The right drive wheel of a robot vacuum cleaner hangs on a sprung arm in an open well of the chassis, and this part closes the well against dust and holds the arm down in its bearings; 50,000 are needed a year. With x from the robot's centre plane, y forward from the wheel axle and z up from the chassis joint at axle height, the arm pivots at y 50.4, z 0 on journals of 28.4 mm (x 77.5) and 9 mm (x 105), pushes up with 7 N, and swings 1.5° up and 25° down. The 60 mm wheel fills x 105 to 120.5, the gear case rises to z 18.1, a lug on it must meet the roof at z 18.7 to end the upward swing, and a 3 mm horn on the arm reaches 26.3 mm above the pivot. A 13 N spring pulls forward at x 98.5, y −25, z 27; a microswitch with two 2 mm holes, 6.5 mm apart, must feel the horn at full drop; screw bosses stand at (72, 70.5) and (111, −39), and the underside of the shell's deck lies at z 32.1, with an opening over the wheel (x 100.8 to 125, y −19 to 24) that gives room up to the robot's top plate at z 35.5.

The room below splits the shape in two: a low roof at z 18.7 over the gear case, and a fender at z 32.4 over the wheel, which still clears the tyre by about 1 mm when it rises. Outer walls of 2.3 mm in PC-ABS, with 2 mm in the roofs and the fender's inner side, are enough for these loads.

Half-round saddles, 0.5 mm larger than the journals, close the bearings. The horn passes through a slot in the roof, and the slot's rear edge stops the drop at 25°. Two 2.04 mm pegs behind it grip the switch.

The spring hooks behind a post 3 mm thick. A gusset supports it to 3.6 mm below the hook, so 13 N bends it with only about 9 MPa. A barb keeps the hook from slipping off. The mould's core reaches its underside through a window in the roof, which saves a slide.

The roof alone wouldn't keep the dust in the well. The slot is 19.3 mm square, to take the horn's width, its swing to the rear and the arm's spring hook, and the 3 mm horn leaves most of it open. A frame of soft self-adhesive foam, 8 mm thick and 25 × 29 mm outside, therefore sits under the roof round the slot, out to the walls at its sides. The gap to the gear case is 6.3 mm at the slot's front edge, and at its rear edge it grows from 3.4 mm to 7.4 mm as the arm drops by 25°, so the foam touches the case all the way. A patch of tape from below closes the 4 × 2 mm window behind the post. Foam and tape are both stuck on before the housing goes over the arm.

CAD program (CadQuery, mm):

```python
"""Right wheel housing. Here z runs up from the ground, so the chassis joint at axle height, the brief's z 0, lies at z 30."""

import math
import cadquery as cq

DRAFT = 0.6  # degrees, on faces along a mould's pull
SHUT_OFF = 3.5  # degrees, on the edges of a window in which the mould's halves shut on each other
CORNER_R, ROOT_R = 1.2, 1  # inside corners of mouldings, about half a wall: between walls, and at their floor or roof
CLEAR = 3.3
HEIGHT = 70
WALL = 2.5
WHEEL_R = 30
MODULE = 0.5
LAST_MODULE = 0.7
PINION_TEETH, STEP_TEETH, LAST_TEETH = 10, (33, 12), (14, 35)  # 62.4 : 1
FIRST_X = -MODULE * (PINION_TEETH + STEP_TEETH[0]) / 2
GEAR_X = [FIRST_X - k * MODULE * sum(STEP_TEETH) / 2 for k in range(3)]
ARM = LAST_MODULE * sum(LAST_TEETH) / 2 - GEAR_X[2]
PIN_SEAT = 3
CASE_X = 79.3
CASE_H = 20.7
SLEEVE_D = 28.4
STUB_D = 9
HORN_T, HORN_L, HOOK_T, SPRING_ARM = 3, 26.3, 3, 27  # the spring's hook passes over the horn
DROP = 25
WELL_X, WELL_Y, WELL_STEP = (78.8, 122), (-32, 66), (104.3, 37)
ROOF_Z, ROOF_T, FENDER_Z = 48.7, 2, 62.4
HOUSING_SCREWS = [(72, 70.5), (111, -39)]
SPRING_D = 6.4
SPRING_L = 78
SPRING_X = CASE_X + CASE_H - HOOK_T / 2
HOOK_REACH = 1  # from the far face of post or lug to the middle of the hook's wire
SPRING_FRONT = ARM + HOOK_T / 2 + HOOK_REACH
SPRING_BACK = SPRING_FRONT - SPRING_L
POST_Y = SPRING_BACK + HOOK_REACH + HOOK_T
SWITCH_PITCH = 6.5
SWITCH_PRESSED = 6.1
SWITCH_PEG = 2.04
DROP_SWITCH = (87, ARM - HORN_L * math.sin(math.radians(DROP)) - HORN_T / 2 * math.cos(math.radians(DROP)) - SWITCH_PRESSED, ROOF_Z + ROOF_T)


def block(x0, x1, y0, y1, start, end, draft=DRAFT, corner=0):
    """A rectangle extruded from start up to end, narrowing on the way by the draft."""
    plan = cq.Workplane("XY", origin=((x0 + x1) / 2, (y0 + y1) / 2, start)).rect(x1 - x0 - 2 * corner, y1 - y0 - 2 * corner)
    if corner:
        plan = plan.offset2D(corner)
    return plan.extrude(end - start, taper=draft)


def oblong(a, b, width, start, end, draft):
    """A slot between two centres."""
    dx, dy = b[0] - a[0], b[1] - a[1]
    return (
        cq.Workplane("XY", origin=((a[0] + b[0]) / 2, (a[1] + b[1]) / 2, start))
        .slot2D(math.hypot(dx, dy) + width, width, math.degrees(math.atan2(dy, dx)))
        .extrude(end - start, taper=draft)
    )


def saddle(diameter, x, reach=4):
    """A bearing of a wheel arm, half in the chassis and half in the wheel housing; reach: how far it runs out of the well."""
    return cq.Workplane("YZ", origin=(x, ARM, WHEEL_R)).circle((diameter + 0.5) / 2).extrude(reach, both=True)


HOOK_Z = WHEEL_R + SPRING_ARM + 1.5
SLOT_Y = (ARM - (ROOF_Z + ROOF_T - WHEEL_R) * math.tan(math.radians(DROP)) - HORN_T / 2 / math.cos(math.radians(DROP)), ARM + 8)


def housing_room(grow=0):
    """The low part over the gear case and the fender over the wheel, with their edges rounded."""
    (x0, x1), (y0, y1), (xs, ys) = WELL_X, WELL_Y, WELL_STEP
    roof = ROOF_T if grow else 0
    corner = 29 + grow
    arch = (
        cq.Workplane("YZ", origin=(0, (y0 + ys) / 2, (FENDER_Z + roof - 20) / 2))
        .rect(ys - y0 + 2 * grow - 2 * corner, FENDER_Z + roof + 20 - 2 * corner)
        .offset2D(corner)
        .extrude(200)
    )
    low = (
        block(x0 - grow, xs + grow, y0 - grow, y1 + grow, WHEEL_R, ROOF_Z + roof, corner=ROOT_R + 0.4 + grow)
        .faces(">Z").edges().fillet(ROOT_R + roof)
    )
    fender = (
        block(xs - 0.6 - roof, x1 + grow, y0 - grow - 1, ys + grow + 1, WHEEL_R, HEIGHT)
        .intersect(arch)
        .faces("<X or >X").edges("not <Z").fillet(ROOT_R + roof)
    )
    return low.union(fender)


def post_taper():
    """The leaning sides that the spring's post shares with the window behind it; they are HOOK_T apart at the hook."""
    half = HOOK_T / 2 + (WHEEL_R + SPRING_ARM - ROOF_Z) * math.tan(math.radians(SHUT_OFF))
    return block(SPRING_X - half, SPRING_X + half, POST_Y - HOOK_T - 2.2, POST_Y + 2, ROOF_Z, HOOK_Z + 2.2, SHUT_OFF)


def hook_window():
    """The way of the steel that forms the underside of the barb on the spring's post."""
    return post_taper().intersect(block(*WELL_X, WELL_Y[0], POST_Y - HOOK_T, ROOF_Z, HOOK_Z))


(ax, ay), (bx, by) = HOUSING_SCREWS
x, y, z = DROP_SWITCH

# the upright inside corners between the low part and the fender, at both ends of the fender
corners = cq.selectors.BoxSelector((105, 35, 31), (107, 40, 47)) + cq.selectors.BoxSelector((105.2, -34, 41), (106.5, -31.5, 46))
housing = housing_room(WALL - 0.2).edges(corners).fillet(CORNER_R)

housing = (
    housing
    .union(oblong((ax, ay), (ax + 7, ay - 4), 7.6, WHEEL_R, WHEEL_R + WALL, 1))
    .union(oblong((bx, by), (bx, by + 4), 7.6, WHEEL_R, WHEEL_R + WALL, 1))
    .cut(housing_room())
    .cut(saddle(SLEEVE_D, WELL_X[0] - 1))
    .cut(saddle(STUB_D, WELL_STEP[0] + 1))
)
housing = housing.cut(cq.Workplane("XY", origin=(0, 0, WHEEL_R)).pushPoints(HOUSING_SCREWS).circle(CLEAR / 2).extrude(WALL))
housing = housing.cut(block(CASE_X + 2, CASE_X + CASE_H + 0.6, *SLOT_Y, ROOF_Z, ROOF_Z + ROOF_T, 0))  # the horn's slot; a foam frame under the roof seals it to the gear case
housing = housing.union(
    block(SPRING_X - 2.4, SPRING_X + 2.4, POST_Y - HOOK_T + 0.2, POST_Y + 5, ROOF_Z + ROOF_T, WHEEL_R + SPRING_ARM - SPRING_D / 2 - 0.4)
)  # gusset under the coils
housing = housing.union(post_taper().intersect(block(*WELL_X, WELL_Y[0], POST_Y, ROOF_Z + ROOF_T, HEIGHT)))  # the spring's post; a window through the roof leaves its barb
housing = housing.cut(hook_window())  # taped over from below
housing = housing.union(
    cq.Workplane("XY", origin=(x, y, z))
    .pushPoints([(-SWITCH_PITCH / 2, 0), (SWITCH_PITCH / 2, 0)])
    .circle(SWITCH_PEG / 2)
    .extrude(PIN_SEAT)
)

result = housing
```
